Please draw a loose cover for an opening above a heated bath. Round the opening stands a steel edge, 120 x 100 mm outside with corners of radius 7, 3 mm wide and 3 mm high above the deck. Fittings on the deck begin 4.5 mm outside that edge. Along its front, a long side, the deck's upturned rim begins 4 mm outside it and stands 18 mm high. A machine part sweeps over at 25 mm above the deck. Drips of formic acid or m-cresol fall on the cover and must land outside the edge. Vapour at up to 80 °C comes from below. Operators take it off by hand, without tools, whenever they change an instrument. Thirty are needed each year.

The cover has to sit on the steel edge and overlap it, so that drips fall on the deck. I rout it from 6 mm PP plate, which bears the heat and needs no mould at this volume.

A recess of 121 x 101, 2.5 deep, drops over the edge with 0.5 mm of play all round. The 3.5 mm roof lies on the steel. The skirt round it is 2 mm wide, so the lid measures 125 x 105 and still clears the fittings by 2 mm and the deck's rim by 1.5 mm. The skirt ends 0.5 mm above the deck. The lid therefore rests on the edge alone and can't rock on an uneven deck.

Its top is 6.5 mm above the deck, well under the moving part. It weighs about 43 g and lies loose. The skirt keeps it from sliding off, so it needs no catch.

CAD program (CadQuery, mm):

```python
"""Hatch lid."""

import cadquery as cq

NARROW_HATCH = (114, 94)
COAMING, HATCH_LID_T, SKIRT, LID_PLAY = 3, 6, 2, 0.5


def hatch_shape(z, depth, size, beyond=0):
    """A hatch's opening, or what lies round it at a distance."""
    return (
        cq.Workplane("XY", origin=(0, 0, z))
        .rect(size[0] + 2 * beyond, size[1] + 2 * beyond)
        .extrude(depth)
        .edges("|Z")
        .fillet(4 + beyond)
    )


size = NARROW_HATCH

result = hatch_shape(LID_PLAY, HATCH_LID_T, size, COAMING + LID_PLAY + SKIRT).cut(
    hatch_shape(0, COAMING, size, COAMING + LID_PLAY)
)
```
